Plug-in circuit boards stand upright across a robot's base plate, in sockets on a backplane. This part holds their right-hand edges. Datum: plate top under the backplane's middle, x forward, y to the right.

- Boards: 136 mm wide, 72 mm high and 2 mm thick, centred on y = 0, lower edge at z = 15. Their mid-planes are at x = 29.5, 12.5, −4.5 and −21.5. Each weighs up to 0.1 kg and sees 5 g. Near the middle, plug pins reach 6 mm below the lower edge.
- The head's floor is at z = 135, and a rivet head on the boards' way out stands 1.3 mm below it. With it in place, a board must lift clear of this part and leave to the rear.
- Plate: 9 mm plywood, with 4.5 mm holes countersunk from below at x = ±17, y = 71.
- An indicator board lies against the rear end at x = −42, with a 3.2 mm hole at y = 71, z = 38. It spans the boards' way out, with its upper edge at z = 52.
- Room: backplane edge at y = 62, a post at y = 100, a wall at x = 43.
- Five a year.

The way out for the boards limits the height. A board's upper edge is at 87 mm, so it can rise 48 mm before it meets the head. With the guide 52 mm high, the lower edge has to rise 37 mm to clear it, which leaves 11 mm. The indicator board is tighter: the pins have to rise 43 mm to pass over it, and with the rivet head that leaves 3.7 mm. A board can leave only after those behind it. The slots still hold the lower 37 mm of each board.

I mill the guide from an acetal block, 84 × 12 × 52 mm. Acetal insulates, and boards slide in it without scraping. Four slots, 2.4 mm wide, give a 2 mm board 0.4 mm of play. They are 3.5 mm deep from the inner face at y = 65, so each board edge sits 3 mm inside with 0.5 mm to spare.

Two 3.2 mm pilots in the base, 12 mm deep, take 4 × 20 screws through the plate. A 2.3 mm pilot in the rear end takes the indicator board's tapping screw.

The part in OpenSCAD (millimetres):

```openscad
// Right card guide. The origin is the middle of its base, which is the brief's
// x = 0, y = 71, z = 0. x runs forward and z up, but y runs to the left here,
// so the slots open towards +y.

$fn = 96;

THICK_PCB = 2;
SLOTS = [26, 9, -8, -25];  // sockets, from the backplane's middle
PIN_PITCH = 2.54;
GUIDE = [84, 12, 52];
GUIDE_SLOT = [2.4, 3.5];
GUIDE_SCREW_PITCH = 34;
GUIDE_PILOT = [3.2, 12];
LAMP_PILOT_L = 10;
LAMP_BOARD_UP = 38;
TAB_PILOT = 2.3;
SIDES = [1, -1];
eps = 0.01;

CARD_OFFSET = PIN_PITCH + THICK_PCB;  // from a socket's middle to the back of its board

// A drilled hole with its 118 degree point, going up from z = 0.
module blind_hole(d, deep) {
    rotate_extrude()
        polygon([[0, -eps], [d / 2, -eps], [d / 2, deep], [0, deep + 0.3 * d]]);
}

GUIDE_SLOT_X = [for (x = SLOTS) x + CARD_OFFSET - THICK_PCB / 2];

module right_card_guide() {
    length = GUIDE[0];
    thick = GUIDE[1];
    height = GUIDE[2];

    difference() {
        translate([-length / 2, -thick / 2, 0])
            cube(GUIDE);

        for (x = GUIDE_SLOT_X)
            translate([x - GUIDE_SLOT[0] / 2, thick / 2 - GUIDE_SLOT[1], -eps])
                cube([GUIDE_SLOT[0], GUIDE_SLOT[1] + eps, height + 2 * eps]);

        for (side = SIDES)
            translate([side * GUIDE_SCREW_PITCH / 2, 0, 0])
                blind_hole(GUIDE_PILOT[0], GUIDE_PILOT[1]);

        translate([-length / 2, 0, LAMP_BOARD_UP])
            rotate([0, 90, 0])
                blind_hole(TAB_PILOT, LAMP_PILOT_L);
    }
}

right_card_guide();
```
